This link carries a robot's forearm 45 mm above its shoulder pivot. Widths run leftward from the right shoulder plate's inner face: the plates stand 16 mm apart and end 20 mm from the pivot. A Ø7.8 pin, put in from the right, must turn with the link yet come out by hand; its front has a notch cut straight across, 0.8 mm deep at 6.8 to 9.4. A module 1 pinion with 28 teeth, 30 mm away and 30° behind straight down, at 0.7 to 6.7, turns the link through 157°. At the elbow, the forearm's round end, 8.7 mm in radius, fills 4.3 to 15.4, and a Ø7.8 pin on its right needs a bearing. A micro servo, 22.8 × 12.2 mm, points right with its ears at 24.1, hangs toward the shoulder and has one ear screw 19.2 mm below the elbow. Knocks put 1.0 N m on the elbow. We need 200 a year.

The pinion's centres leave 32 teeth for this link, cut over 260° of its lower end. The body is 25 × 15.4 mm, 0.3 mm clear of each plate, and stops 0.6 mm short of the forearm.

Past that, a cheek 3.8 mm thick carries the elbow pin in a drilled Ø8 bore. Alone under 1.0 N m it would see about 38 MPa across the bore. So the link is printed in PLA on its right side, where gear and cheek bend along the layers, at some 50 MPa.

On the left, a cradle holds the servo between two walls and takes its one screw. A floor ties the walls together, and the root is rounded at 1.8 mm. The cradle starts 21.5 mm up, past the plates.

Six short ribs grip the shoulder pin lightly enough for hand fitting. A tongue about 18 mm long and 1.6 thick carries a barb that snaps 0.6 mm deep into the pin's notch. A quarter turn of the pin lifts the barb out again.

The part in CadQuery (millimetres):

```python
"""Upper arm, from the shoulder pivot at the origin up along z to the elbow.

Its front is toward -x and its left toward -y. The right shoulder plate's inner face, where the brief's widths start, is at y = 10.
"""

from math import acos, asin, cos, degrees, hypot, pi, radians, sin, tan
import cadquery as cq

UPPER_ARM_LENGTH = 45
RUN = 0.3  # between printed faces that slide
FLOAT = 0.4  # end play at a thrust face
PASS = 0.6  # between pieces that pass without touching
SEAT = 0.2  # from the bore back to the tongue's face
JOURNAL = 0.2  # on the diameter, in a drilled or reamed bore
LEAD_IN = 0.4
TOOTH_END = 0.3
RIB_BITE = 0.04
RIB_RAMP = 0.8
SHOULDER_RIB_L, SHOULDER_RIB_SPAN = 1.4, 12  # short and narrow, so that the latched shoulder pin goes in and out by hand
SERVO_L, SERVO_W = 22.8, 12.2
SERVO_UP = 6.8
SERVO_NOSE = 6.1  # output to the nearer end
SERVO_MID = SERVO_NOSE - SERVO_L / 2
EAR_T = 2.5
EAR_PITCH = 27.8
EAR_FAR = SERVO_MID - EAR_PITCH / 2
COLLAR_D, COLLAR_H, GEAR_COVER_D = 11.6, 4, 5.6
COLLAR_TOP = SERVO_UP + COLLAR_H
COLLAR_REACH = COLLAR_TOP - EAR_T  # from the ears' seat
GEAR_COVER_X = -6.6
WINDOW_L, WINDOW_W = SERVO_L + 0.5, SERVO_W + 0.5  # the servo's cut-out
EAR_PILOT, EAR_PILOT_DEPTH = 1.6, 6.5
GAP_LEFT, GAP_RIGHT = -6, 10
SHOULDER_MODULE = 1
SECTOR_TEETH = 32
SHOULDER_FACE = 6
SHOULDER_BACKLASH = 0.25
SECTOR_SPAN = 260  # degrees of teeth, round the lower end
PIN_HOLE = 8
PIN_D = PIN_HOLE - JOURNAL
TONGUE_L, TONGUE_T, TONGUE_GAP, TONGUE_SWING, TONGUE_WINDOW = 17, 1.6, 1.4, 1.8, 6
TONGUE_X = PIN_HOLE / 2 + SEAT
BARB, BARB_W, BARB_LAND = 0.6, 3, 1.1
ARM_W, ARM_EDGE = 25, 2
ARM_LEFT, ARM_RIGHT = GAP_LEFT + RUN, GAP_RIGHT - RUN
ARM_MID = (ARM_LEFT + ARM_RIGHT) / 2
CROSS_HOLE_D, CROSS_HOLE_Z, CROSS_HOLE_MOUTH = 6, 23.5, 1.5
CHEEK_R, CHEEK_T = 9, 3.8
CRADLE_W, CRADLE_LOW, CRADLE_TOP, CRADLE_WALL_Y, CRADLE_ROOT = 16.6, 21.5, 39.5, -12, 1.8
CRADLE_DEPTH = SERVO_UP - EAR_T + RUN  # from the ear's seat to the floor that ties the walls together
BEAM_H = 17.4
BEAM_LEFT = -5.4
ARM_TOP = UPPER_ARM_LENGTH - BEAM_H / 2 - PASS  # clear of the forearm's root
ELBOW_SERVO_SEAT = BEAM_LEFT - FLOAT - COLLAR_REACH


def polar(r, angle, about=(0, 0)):
    return about[0] + r * cos(radians(angle)), about[1] + r * sin(radians(angle))


def side(y):
    """A link's side plane at y: sketch x is x, sketch y is z, and the normal points to the left."""
    return cq.Plane.named("XZ", (0, y, 0))


def placed(body, plane):
    """The body, moved from the XY plane to the given one."""
    return cq.Workplane(obj=body.val().moved(cq.Location(plane)))


def spur_gear(module, teeth, backlash, face, first=0, span=(0, 360)):
    """Involute teeth of 20 degrees with chamfered ends, on their root circle: one at the angle first, and only those within span."""
    pitch = module * teeth / 2
    base, root, tip = pitch * cos(radians(20)), pitch - 1.25 * module, pitch + module

    def half(r):
        involute = [tan(a) - a for a in (radians(20), acos(min(base / r, 1)))]
        return degrees((pi * module - backlash) / 4 / pitch + involute[0] - involute[1])

    angles = [first + k * 360 / teeth for k in range(teeth)]
    tooth = (
        cq.Workplane("XY")
        .moveTo(*polar(root - module / 4, -half(base)))
        .lineTo(*polar(base, -half(base)))
        .threePointArc(polar(pitch, -half(pitch)), polar(tip, -half(tip)))
        .lineTo(*polar(tip, half(tip)))
        .threePointArc(polar(pitch, half(pitch)), polar(base, half(base)))
        .lineTo(*polar(root - module / 4, half(base)))
        .close()
        .extrude(face)
    )
    gear = cq.Workplane("XY").circle(root).extrude(face)
    for a in angles:
        if (a - span[0]) % 360 <= span[1] - span[0]:
            gear = gear.union(tooth.rotate((0, 0, 0), (0, 0, 1), a))
    for z, way in ((0, 1), (face, -1)):
        gear = gear.cut(
            cq.Workplane("XZ")
            .polyline([(tip - TOOTH_END, z), (tip + TOOTH_END, z), (tip + TOOTH_END, z + 2 * way * TOOTH_END)])
            .close()
            .revolve(360, (0, 0, 0), (0, 1, 0))
        )
    return gear


def collar_outline(grow=0):
    """The collar round a servo's output, and the small gear cover beside it."""
    return (
        cq.Sketch()
        .circle(COLLAR_D / 2 + grow)
        .push([(GEAR_COVER_X, 0)])
        .circle(GEAR_COVER_D / 2 + grow)
        .reset()
        .clean()
    )


def rib_section(length):
    """A rib that bites into a face on x = 0, from a wall on the +x side; it runs along y, with a ramp at y = 0."""
    return cq.Sketch().polygon(
        [(-RIB_BITE, RIB_RAMP), (RUN, 0), (PASS, 0), (PASS, length), (-RIB_BITE, length), (-RIB_BITE, RIB_RAMP)]
    )


def pin_ribs(length, span):
    """Three ribs, each span degrees wide, round a pin that enters along +z."""
    rib = (
        cq.Workplane("XZ", origin=(PIN_D / 2, 0, 0))
        .placeSketch(rib_section(length))
        .revolve(span, (-PIN_D / 2, 0, 0), (-PIN_D / 2, 1, 0))
        .rotate((0, 0, 0), (0, 0, 1), -span / 2)
    )
    ribs = rib
    for a in (120, 240):
        ribs = ribs.union(rib.rotate((0, 0, 0), (0, 0, 1), a))
    return ribs


def bore(d, depth, through=False):
    """A hole down from z = 0 with a lead-in at its mouth, and at both ends if it runs through."""
    r = d / 2
    end = [(r, LEAD_IN - depth), (r + LEAD_IN, -depth)] if through else [(r, -depth)]
    return (
        cq.Workplane("XZ")
        .polyline([(0, 0), (0, -depth), *end[::-1], (r, -LEAD_IN), (r + LEAD_IN, 0)])
        .close()
        .revolve(360, (0, 0, 0), (0, 1, 0))
    )


def servo_seat(depth, ears):
    """Window and pilot holes for a servo whose ears bear on z = 0 and whose output points up through it."""
    w = WINDOW_W / 2
    window = (
        cq.Workplane("YZ", origin=(SERVO_MID - WINDOW_L / 2, 0, 0))
        .polyline([(-w - LEAD_IN, 0), (w + LEAD_IN, 0), (w, LEAD_IN), (w, depth), (-w, depth), (-w, LEAD_IN)])
        .close()
        .extrude(WINDOW_L)
    )
    pilots = cq.Workplane("XY").pushPoints([(x, 0) for x in ears]).circle(EAR_PILOT / 2).extrude(EAR_PILOT_DEPTH)
    return window.union(pilots)


ELBOW_SEAT = cq.Plane((0, ELBOW_SERVO_SEAT, UPPER_ARM_LENGTH), (0, 0, 1), (0, 1, 0))

half, thick = ARM_W / 2, ARM_RIGHT - ARM_LEFT
rise = UPPER_ARM_LENGTH - ARM_TOP
touch = degrees(acos(CHEEK_R / hypot(half, rise)) - asin(rise / hypot(half, rise)))
cheek = [polar(CHEEK_R, a, (0, UPPER_ARM_LENGTH)) for a in (touch, 90, 180 - touch)]
servo_end = UPPER_ARM_LENGTH + SERVO_MID - WINDOW_L / 2

# The cradle's root is rounded into the arm along both sides and the lower end
root_x, root_y, root_z = CRADLE_W / 2 + CRADLE_ROOT, ARM_LEFT - CRADLE_ROOT, CRADLE_LOW - CRADLE_ROOT
blend = (
    cq.Workplane("XY", origin=(0, 0, root_z))
    .moveTo(-root_x, ARM_LEFT)
    .lineTo(root_x, ARM_LEFT)
    .threePointArc(polar(CRADLE_ROOT, 135, (root_x, root_y)), (CRADLE_W / 2, root_y))
    .lineTo(-CRADLE_W / 2, root_y)
    .threePointArc(polar(CRADLE_ROOT, 45, (-root_x, root_y)), (-root_x, ARM_LEFT))
    .close()
    .extrude(ARM_TOP - root_z)
    .cut(cq.Workplane("YZ", origin=(-half, root_y, root_z)).circle(CRADLE_ROOT).extrude(ARM_W))
)

arm = (
    cq.Workplane(side(ARM_RIGHT))
    .moveTo(-half, 0)
    .threePointArc((0, -half), (half, 0))
    .lineTo(half, ARM_TOP)
    .lineTo(-half, ARM_TOP)
    .close()
    .extrude(thick)
    .faces("<Y")
    .edges("not >Z")
    .fillet(ARM_EDGE)
)
arm = (
    arm.cut(cq.Workplane("YZ", origin=(-half, ARM_MID, CROSS_HOLE_Z)).circle(CROSS_HOLE_D / 2).extrude(ARM_W))
    .faces("<X or >X")
    .edges("%CIRCLE")
    .fillet(CROSS_HOLE_MOUTH)
)
arm = arm.union(
    cq.Workplane(side(ARM_RIGHT))
    .moveTo(*cheek[-1])
    .lineTo(-half, ARM_TOP)
    .lineTo(half, ARM_TOP)
    .lineTo(*cheek[0])
    .threePointArc(cheek[1], cheek[2])
    .close()
    .extrude(CHEEK_T)
)
sector = spur_gear(SHOULDER_MODULE, SECTOR_TEETH, SHOULDER_BACKLASH, SHOULDER_FACE, -90, (-90 - SECTOR_SPAN / 2, -90 + SECTOR_SPAN / 2))
arm = arm.union(placed(sector, side(ARM_RIGHT)))

# Servo cradle: a block for the lower ear and a wall along each side
cradle = (
    cq.Workplane("YZ", origin=(-CRADLE_W / 2, 0, 0))
    .polyline([
        (ARM_LEFT, CRADLE_LOW), (ARM_LEFT, ARM_TOP), (ARM_LEFT - CRADLE_TOP + ARM_TOP, CRADLE_TOP), (CRADLE_WALL_Y, CRADLE_TOP),
        (CRADLE_WALL_Y, servo_end), (ELBOW_SERVO_SEAT, servo_end), (ELBOW_SERVO_SEAT, CRADLE_LOW),
    ])
    .close()
    .extrude(CRADLE_W)
)
arm = (
    arm.union(cradle)
    .union(blend)
    .cut(placed(servo_seat(CRADLE_DEPTH, (EAR_FAR,)), ELBOW_SEAT))
    .cut(cq.Workplane(ELBOW_SEAT).placeSketch(collar_outline(PASS)).extrude(ARM_LEFT - ELBOW_SERVO_SEAT))
    .cut(placed(bore(PIN_HOLE, thick, through=True), side(ARM_LEFT)))
)
for y in (ARM_RIGHT - LEAD_IN, ARM_LEFT + LEAD_IN + SHOULDER_RIB_L):
    arm = arm.union(placed(pin_ribs(SHOULDER_RIB_L, SHOULDER_RIB_SPAN), side(y)))

# The tongue stands on the side of the bore that is unloaded while the arm reaches forward
window_l = TONGUE_X + TONGUE_T + TONGUE_SWING
gaps = cq.Workplane(side(ARM_RIGHT)).moveTo(-window_l / 2, 0).rect(window_l, TONGUE_WINDOW).extrude(thick)
gaps = gaps.cut(
    cq.Workplane(side(ARM_RIGHT))
    .moveTo(-TONGUE_X - TONGUE_T / 2, (TONGUE_L - BARB_W) / 2)
    .rect(TONGUE_T, TONGUE_L)
    .extrude(thick)
)
for x, width in ((TONGUE_X, TONGUE_GAP), (window_l, TONGUE_SWING)):
    gaps = gaps.union(
        cq.Workplane(side(ARM_RIGHT))
        .moveTo(width / 2 - x, (TONGUE_L - width / 2) / 2)
        .slot2D(TONGUE_L + width / 2, width, 90)
        .extrude(thick)
    )
arm = arm.cut(gaps)
tip, ledge = BARB - PIN_D / 2, ARM_MID - BARB_LAND
arm = arm.union(
    cq.Workplane("XY", origin=(0, 0, -BARB_W / 2))
    .polyline([(-TONGUE_X, ledge), (tip, ledge), (tip, ARM_MID), (-TONGUE_X, ARM_MID + TONGUE_X + tip)])
    .close()
    .extrude(BARB_W)
)
arm = arm.cut(placed(bore(PIN_HOLE, CHEEK_T), cq.Plane((0, ARM_RIGHT, UPPER_ARM_LENGTH), (1, 0, 0), (0, 1, 0))))

result = arm
```
